Extension springs pull two parallel robot rods together. Each spring's end hook sits on one of these, which turns a little on a steel pin whenever the rods swing. 2,400 a year.

- Datum: the flank of the rod's end, a 22 mm round sleeve, from which the pin stands out square.
- Pin: 4.5 mm journal, 13.5 long, closed by a flanged M3 screw with a 6.9 mm head.
- Spring: 1.6 mm wire, coils 11 across, pulling 70 N square to the pin. The coils begin 8 from the pin's axis and must clear both this part and the sleeve.
- The hook must not wander along the pin.
- Runs dry, exposed to dust and splashes.

Wire rubbing directly on a steel pin would saw into it. An acetal sleeve turns on the pin without grease, and the load is small: 70/(4.5 × 13) = 1.2 MPa.

It is 13 long, which leaves 0.5 of end play, and bored 4.65 for the 4.5 journal. The screw's 6.9 head covers the bore and holds it on. A groove 3 wide, cut down to 7.5, keeps the 1.6 wire in place and leaves 1.4 of wall over the bore.

The groove's centre is 7.5 from the inner end, so coils of 11 pass 2 clear of the sleeve. The 13 outside gives flanges 2.75 high, and their edge is 1.5 short of the first coil. Everything, chamfers included, is finished from the bar in one chucking.

The part in CadQuery (millimetres):

```python
"""Roller."""

import cadquery as cq

ROLLER_D, ROLLER_L, ROLLER_BEVEL, ROLLER_BORE, ROLLER_GROOVE_D, ROLLER_GROOVE_W, ROLLER_GROOVE_AT = 13, 13, 0.8, 4.65, 7.5, 3, 7.5

# the groove for the spring's hook
groove = (
    cq.Workplane("XY")
    .workplane(offset=ROLLER_GROOVE_AT - ROLLER_GROOVE_W / 2)
    .circle(ROLLER_D)
    .circle(ROLLER_GROOVE_D / 2)
    .extrude(ROLLER_GROOVE_W)
)

roller = (
    cq.Workplane("XY")
    .circle(ROLLER_D / 2)
    .extrude(ROLLER_L)
    .edges("%CIRCLE")
    .chamfer(ROLLER_BEVEL)
    .cut(groove)
    .faces(">Z")
    .workplane(origin=(0, 0, ROLLER_L))
    .hole(ROLLER_BORE)
)

result = roller
```
